A load wheel of a hospital transport robot turns on two sealed 6205 bearings, and this part keeps their inner rings apart on the axle. The axle is 25 mm thick. Shoulders in the hub hold the outer rings 15 mm apart, and the hub's bore between them is 46 mm. The inner rings' end faces reach out to 33.6 mm diameter. An axle nut clamps both inner rings and this part with about 15 kN, while the wheel's 2 kN load passes through the bearings alone. It stays dry behind the seals. 160 are needed a year.

The length decides whether the wheel runs freely. It is 15 mm, the same as the gap between the outer rings. If it were shorter, the nut would squeeze the inner rings together and load the balls sideways.

It is a plain sleeve turned from S235 bar and zinc plated. The 25.4 mm bore slides over the axle with 0.4 mm to spare, since the bearings do the centring. The 32 mm outside stays within the inner rings' faces, so it can't rub on the seals.

All edges have 0.5 mm chamfers. They leave an end face from 26.4 to 31 mm diameter. The inner rings' own rounded corners take up to 1.5 mm off their faces at the bore, so at worst the two touch only from 28 mm outwards. On those 139 mm², 15 kN presses with 108 MPa. Mild steel takes that without hardening.

The part in CadQuery (millimetres):

```python
"""Bearing spacer."""

import cadquery as cq

LOAD_W = 45
BEARING_BORE = 25
BEARING_W = 15


def turned(profile):
    """A section of (radius, z), revolved about z."""
    return cq.Workplane("XZ").polyline(profile).close().revolve(360, (0, 0), (0, 1))


def sleeve(bore, d, length, edge=0.5):
    a, b = bore / 2, d / 2
    return [(a + edge, 0), (b - edge, 0), (b, edge), (b, length - edge), (b - edge, length), (a + edge, length), (a, length - edge), (a, edge)]


result = turned(sleeve(BEARING_BORE + 0.4, 32, LOAD_W - 2 * BEARING_W))
```
